At the front of a garden wind wheel, eight curled film blades end in a stack on the hub. We want a decorative cover over that stack, in keeping with the flashing blades.

Requirements, measured from the wheel's axis:
- Hide the blade ends out to at least 20 mm radius, but stay within 40 mm so that the scoops keep their wind.
- Fit over a 7.5 mm spigot and stay behind its two sprung barbs, which span 8.5 mm, until a 22 mm ring is snapped on in front.
- Take up no more than 0.3 mm along the axis.
- Pack flat, and survive rain, sun and gusts for a season.

Quantity: 500,000 a year, for next to nothing each.

A flat piece under 0.3 mm thick that has to match the blades is best cut from metallised PET film. At 0.2 mm it fits the space, and a steel-rule die makes it in one stroke with no forming.

The outline is five round lobes of 14 mm radius, centred 18 mm from the axis. They reach out to 32 mm, inside the 40 mm limit. The valleys between them come in to about 24 mm, so the blade ends are covered to 20 mm all round. Each valley is rounded to 0.5 mm, because a sharp inner corner is where film starts to tear.

The 7.8 mm hole slips freely on the 7.5 mm spigot, yet is smaller than the 8.5 mm across the barbs. These hold the flower while the buyer reaches for the ring.

The model, in FreeCAD:

```python
"""Flower."""

import math

import FreeCAD as App
import Part
from FreeCAD import Vector

FILM = 0.2
FILM_HOLE = 7.8  # slips over the 7.5 mm spigot
LOBES, LOBE_AT, LOBE_R, VALLEY_R = 5, 18, 14, 0.5

# neighbouring lobes meet in a valley halfway between their centres
half = math.pi / LOBES
valley_at = LOBE_AT * math.cos(half) + math.sqrt(LOBE_R**2 - (LOBE_AT * math.sin(half)) ** 2)


def polar(radius, angle):
    return Vector(radius * math.cos(angle), radius * math.sin(angle), 0)


outline = []
for i in range(LOBES):
    angle = 2 * half * i
    arc = Part.Arc(
        polar(valley_at, angle - half),
        polar(LOBE_AT + LOBE_R, angle),
        polar(valley_at, angle + half),
    )
    outline.append(arc.toShape())

flower = Part.Face(Part.Wire(outline)).extrude(Vector(0, 0, FILM))
valleys = [edge for edge in flower.Edges if isinstance(edge.Curve, Part.Line)]
flower = flower.makeFillet(VALLEY_R, valleys)
flower = flower.cut(Part.makeCylinder(FILM_HOLE / 2, 3 * FILM, Vector(0, 0, -FILM)))

result = flower
Part.show(result)
```
